A cross-member ties the two arms of a lifter's steering handle together, so that a push on one grip is shared by both. At each end it enters a round socket, 28.2 mm in diameter and 20 mm deep, in a block on the arm; the socket mouths face each other 314 mm apart, and a 6 mm spring pin crosses each socket 10 mm behind its mouth. In the worst case the whole 200 N of a push on one side passes through it to the other arm. It is handled daily outdoors, and 300 are wanted a year.

From socket floor to socket floor there are 354 mm. I cut the brace to 353 mm, so that it never bottoms and holds the arms apart, and the pins set its place.

If 200 N crosses from arm to arm, the brace bends in an S with 200 × 314 / 2 = 31 N·m at each socket mouth. A 28 mm tube with a 2 mm wall has a section modulus of 990 mm³, so it sees 32 MPa, low for 6063-T6. Solid bar would weigh nearly four times as much for strength that is not needed.

It is stock tube, sawn, drilled and anodised. The two 6 mm holes lie 167 mm from the middle, in line with the pins, and leave 6.5 mm of metal to the tube's end.

CAD program (CadQuery, mm):

```python
"""Brace."""

import cadquery as cq

ARM_Y = 197
BLOCK_IN = 40
BRACE_D = 28
BRACE_PIN = 30
BRACE_WALL, BRACE_SEAT = 2, 20
BRACE_L = 2 * (ARM_Y - BLOCK_IN + BRACE_SEAT) - 1


brace = (
    cq.Workplane("XY")
    .circle(BRACE_D / 2)
    .circle(BRACE_D / 2 - BRACE_WALL)
    .extrude(BRACE_L / 2, both=True)
)
pins = (
    cq.Workplane("XZ")
    .pushPoints([(0, BRACE_PIN - ARM_Y), (0, ARM_Y - BRACE_PIN)])
    .circle(3)
    .extrude(BRACE_D, both=True)
)

result = brace.cut(pins)
```
